In a weighing feeder, a single-point load cell lies between a flat bed below and a flat platform above. This piece goes between the cell and the plate at each end: under the fixed end, and over the loaded end.
- The cell is 150 long and 40 wide. Measured from its middle, it bends within 36 mm, and its end seats run from 41 to 75.
- Four M6 screws pass through at 49 and 68 from the middle, 12.5 to each side.
- The loaded end sinks up to 0.6 mm before stops take over. At least 2 mm must then remain between the cell and both plates, so that crumbs don't carry load.
- The cell carries up to 1,400 N.
- The reading must not drift as the joint settles.
- 10 to 40 °C, with damp from wet wiping. 120 a year.

Only the cell's ends may touch the plates; anything that bridges its middle would falsify the weight. The shim therefore covers just the 34 × 40 seat. Its inner edge lies 41 from the cell's middle, 5 clear of the part that bends.

I cut it from 3.04 sheet. When the platform has sunk by 0.6, 2.4 remains, above the 2 asked for.

304 neither creeps nor rusts, so the screws keep their pull and the zero stays put. A plastic spacer would settle under them. The direct load is small: 1,400 N over some 1,220 mm² is 1.1 MPa.

Four holes of 6.6 pass the M6 screws. They sit half a millimetre off the shim's middle, as the cell's own holes do. The piece is laser-cut, then tumbled, since a burr would tilt the cell, and passivated.

The model, in OpenSCAD:

```openscad
// Cell shim. The origin is the middle of its underside, 58 from the cell's middle; +x points to the cell's near end.

$fn = 96;

THICK = 3.04;
CLEAR_M6 = 6.6;
CELL_L = 150;
CELL_W = 40;
CELL_SEAT = 34;
CELL_HOLES = [for (x = [49, 68], y = [-12.5, 12.5]) [x, y]];
CORNER_R = 2;

middle = (CELL_L - CELL_SEAT) / 2;

module rounded_rectangle(length, width, r) {
    offset(r = r)
        square([length - 2 * r, width - 2 * r], center = true);
}

linear_extrude(height = THICK)
    difference() {
        rounded_rectangle(CELL_SEAT, CELL_W, CORNER_R);
        for (p = CELL_HOLES)
            translate([p[0] - middle, p[1]])
                circle(d = CLEAR_M6);
    }
```
